In each terminal of a 63 A switch, this part clamps a copper wire of up to 25 mm² against the back of a copper bar 8 mm wide and 2 mm thick. An M5 screw with 0.8 mm pitch stays in place with its tip on the bar's front and draws the part 5.7 mm forward when tightened to 2 N m, which makes about 2 / (0.2 x 0.005) = 2000 N. Measured from the bar's back face, the pocket starts 8.8 mm behind and the screw's head 11.5 mm in front; it is 12.3 mm wide and at least 9.4 mm long in the direction of the wire, and its sides stop the part from turning. The boxes are indoors, and the yearly need is 600,000.

About 2000 N has to pass from a thread round to the far side of the wire, so the cage is a closed loop of 1.6 mm steel. At 600,000 a year it is blanked, folded and tapped from strip, then carbonitrided to harden the thread and zinc plated.

The ends of the strip lap over each other in the roof, and the thread runs through both. That gives 2 x 1.6 / 0.8 = 4 turns where a single layer has 2. It also locks the loop: with ends that only met, the screw could spread the joint.

Inside, the cage is 8.8 mm wide, which clears the 8 mm bar, and it opens 7 mm behind the bar for the wire. The roof starts 2.4 mm in front of the bar's back, so the 2 mm bar slides freely. Its top is then at 5.65 mm and ends the 5.7 mm stroke at 11.35 mm, just short of the screw's head. A length of 8.6 mm fits the pocket.

The part in FreeCAD (millimetres):

```python
"""Cage. A folded tube round the bar, whose back is at z = 0; both layers of its roof are tapped."""

import FreeCAD as App
import Part
from FreeCAD import Vector

SCREW_D = 5
CAGE_W = 12
CAGE_L = 8.6
CAGE_T = 1.6
CAGE_R = 1.2
CAGE_OPEN = 7
CAGE_ROOF = 2.4
CAGE_LAP, CAGE_END = 0.05, 3.25  # between the two layers of the roof; where they end

side, floor, upper = (CAGE_W - CAGE_T) / 2, -CAGE_OPEN - CAGE_T / 2, CAGE_ROOF + 1.5 * CAGE_T + CAGE_LAP
lower = CAGE_ROOF + CAGE_T / 2


def folded_line(d):
    """Edges and end points of the sheet's middle line, moved outwards by d."""
    points = [Vector(x, -CAGE_L / 2, z) for x, z in (
        (CAGE_END, lower + d), (-side - d, lower + d), (-side - d, floor - d),
        (side + d, floor - d), (side + d, upper + d), (-CAGE_END, upper + d))]
    radius = CAGE_R + CAGE_T / 2 + d
    edges = []
    start = points[0]
    for before, corner, after in zip(points, points[1:], points[2:]):
        a = corner + (before - corner).normalize() * radius
        b = corner + (after - corner).normalize() * radius
        centre = a + b - corner
        middle = centre + (corner - centre).normalize() * radius
        edges.append(Part.LineSegment(start, a).toShape())
        edges.append(Part.Arc(a, middle, b).toShape())
        start = b
    edges.append(Part.LineSegment(start, points[-1]).toShape())
    return edges, points[0], points[-1]


inside, inside_start, inside_end = folded_line(-CAGE_T / 2)
outside, outside_start, outside_end = folded_line(CAGE_T / 2)
start_edge = Part.LineSegment(outside_start, inside_start).toShape()
end_edge = Part.LineSegment(inside_end, outside_end).toShape()
profile = Part.Face(Part.Wire(inside + [end_edge] + outside[::-1] + [start_edge]))
cage = profile.extrude(Vector(0, CAGE_L, 0))
cage = cage.cut(Part.makeCylinder(SCREW_D / 2, 4 * CAGE_T, Vector(0, 0, upper - 2 * CAGE_T)))

result = cage
Part.show(result)
```
